Close the back of a patrol robot, from under its overhanging tail's top down to the wheels' skirt. Heights are above ground; y runs rearward from the rear posts' faces.

- The posts are 40 mm wide, centred at x = ±165 mm. The tail's cross tube has its face at y = 356 mm, centred at a height of 770 mm. Both have M5 threads: at x = ±165 and heights 425 and 548 mm, and at x = ±100 and 770 mm.
- The side covers stand 518 mm apart. Their underside rises 7° rearward from 580 mm, with radii of 20 mm at the inner corner and 38 mm at the outer.
- The deck's underside is at 790 mm; the skirt's top is at 408 mm.
- Two laser scanners, outside the posts, look rearward between 492 and 524 mm and need to see past each other's side. A 2 mm acrylic window, glued on from outside across the full width, keeps rain out there; it laps the sheet by 12 mm above and below.
- Two emergency stop buttons (22.3 mm holes) go on the tail's end and take a 150 N push.

Outdoors, three a year.

The shape is the same all the way across, so one steel sheet with two bends makes it. DC01, 2 mm thick, bends to the covers' large radii, resists a push on the buttons, and is powder coated against rain. It is 517 mm wide, with 0.5 mm to each side cover.

The scanners decide the lower half. A slot right across would cut the sheet in two. So two webs remain, each 40 mm wide and directly behind a post, where the scanners can't see anyway. Screws above and below the slot hold both halves to the posts.

The stop buttons sit at x = ±205 mm and 700 mm up, where someone following can slap them.

Screw holes are 6.6 mm for M5, because a welded frame is never exact. The lower edge ends at 400 mm, so the skirt's top overlaps it by 8 mm.

The part in CadQuery (millimetres):

```python
"""Rear hatch. z is the height above ground; the rear posts' faces lie at y = 358, so y is 358 more here than in the brief."""

import math
import cadquery as cq

FAR = 2000  # reach of a through cut
CLEAR = {2: 2.4, 2.5: 2.9, 3: 3.4, 4: 4.5, 5: 5.5, 6: 6.6, 8: 9}  # clearance holes, ISO 273

SHOULDER_PLATE_Z = 750
FLANK_X = 259
HATCH_Y, TAIL_Y, TAIL_Z, TAIL_RISE = 360, 716, 580, 7
TAIL_UNDER_R = 38
TAIL_THROAT_R = 20
SLOT_Z = 508
SLOT_H = 32

TUBE = 40
HALF = TUBE / 2
RAIL_X = 165
TOP_Z = SHOULDER_PLATE_Z + HALF
SHEET = 2
HATCH_SCREWS = (425, 548)
TAIL_SCREW_X = 100
INFILL_X = FLANK_X - 0.5
STOP_AT, STOP_HOLE = [(205, 700), (-205, 700)], 22.3  # IEC 60947-5-1 panel hole


def tail_z(y, side):
    """Height of the sloping sheet's upper (side = 1) or lower (side = -1) face."""
    rise = math.radians(TAIL_RISE)
    middle = TAIL_Z + 1 + (y - HATCH_Y + SHEET / 2) * math.tan(rise)
    return middle + side * SHEET / 2 / math.cos(rise)


# Corners (y, z) of the bends
under = (TAIL_Y, tail_z(TAIL_Y, -1))
under_inside = (TAIL_Y - SHEET, tail_z(TAIL_Y - SHEET, 1))
throat = (HATCH_Y, tail_z(HATCH_Y, -1))
throat_outside = (HATCH_Y - SHEET, tail_z(HATCH_Y - SHEET, 1))

hatch = (
    cq.Workplane("YZ")
    .polyline([
        (TAIL_Y, TOP_Z + HALF - 0.5), under, throat, (HATCH_Y, 400),
        (HATCH_Y - SHEET, 400), throat_outside, under_inside, (TAIL_Y - SHEET, TOP_Z + HALF - 0.5),
    ])
    .close()
    .extrude(INFILL_X, both=True)
)

# The inside of each bend is rounded before its outside, so the sheet never breaks through
for corner, radius in (
    (under_inside, TAIL_UNDER_R - SHEET),
    (under, TAIL_UNDER_R),
    (throat, TAIL_THROAT_R),
    (throat_outside, TAIL_THROAT_R + SHEET),
):
    hatch = hatch.edges("|X").edges(cq.selectors.NearestToPointSelector((0, *corner))).fillet(radius)

screws = [(side * x, z) for side in (1, -1) for x, z in [(TAIL_SCREW_X, TOP_Z), *((RAIL_X, z) for z in HATCH_SCREWS)]]
hatch = hatch.cut(cq.Workplane("XZ").pushPoints(screws).circle(CLEAR[6] / 2).extrude(-FAR))
hatch = hatch.cut(cq.Workplane("XZ").pushPoints(STOP_AT).circle(STOP_HOLE / 2).extrude(-FAR))

for x0, x1 in ((-FAR, -RAIL_X - HALF), (HALF - RAIL_X, RAIL_X - HALF), (RAIL_X + HALF, FAR)):
    slot = (
        cq.Workplane("XZ")
        .center((x0 + x1) / 2, SLOT_Z)
        .rect(x1 - x0, SLOT_H)
        .extrude(-FAR)
        .edges("|Y")
        .fillet(6)
    )
    hatch = hatch.cut(slot)

result = hatch
```
